- Carries the upper idler of a lift belt at the top of a mast, and is moved to tension the belt.
- Along the axle, from the idler's middle: two 6004 bearings (20 mm bore, 12 mm wide) fill ±4 to ±16 mm. Cheek plates stand at ±22.5 to ±35.2 mm.
- Each cheek has an upright slot 20.3 mm wide. The axle moves up about 8 mm and down about 10 mm in it.
- Above each slot an M6 × 40 screw hangs from the cheek's top edge, in the middle of its thickness at ±28.85 mm. Turning the two screws must raise the axle and hold it.
- A cover stands 47 mm from the idler's middle.
- The belt pulls down with 2.5 kN. The axle doesn't rotate.
- 2,000 a year.

The two screws can lift the axle directly if it carries their threads, so no separate blocks are needed. M6 is tapped right across at ±28.85 mm, giving up to 20 mm of thread for 1.25 kN a screw. The screws also stop the axle from turning or sliding out.

The diameter follows the bearings: 19.99 mm, an easy slide through their bores and the slots. Bending is greatest at the bearings: 1.25 kN × 18.85 mm = 23.6 N·m, or 30 MPa. The cross holes lie at the supports, where bending has dropped to nothing.

At 78 mm long the axle stands 3.8 mm out of each cheek and stays clear of the cover. It is turned from C45 bar to between 19.96 and 19.97 mm, with 1 mm chamfers, and zinc plated all over, 5 to 8 µm thick. That brings it to 19.99 mm at most, so that its plated ends still pass through the bearings.

The part in OpenSCAD (millimetres):

```openscad
// Idler axle, drawn along z about the idler's middle; on the mast it lies level, and x points up.

$fn = 96;

T13 = 12.7;
SIDES = [1, -1];
IDLER_GAP = 45;
AXLE_D = 20;
AXLE_L = 78;

// A rod along z, centred, with chamfered edges.
module chamfered_rod(d, length, edge) {
    r = d / 2;
    end = length / 2;
    rotate_extrude()
        polygon([
            [0, -end], [r - edge, -end], [r, -end + edge],
            [r, end - edge], [r - edge, end], [0, end]
        ]);
}

difference() {
    chamfered_rod(AXLE_D - 0.01, AXLE_L, 1);
    for (s = SIDES)
        translate([0, 0, s * (IDLER_GAP + T13) / 2])
            rotate([0, 90, 0])
                cylinder(d = 6, h = 2 * AXLE_D, center = true);
}
```
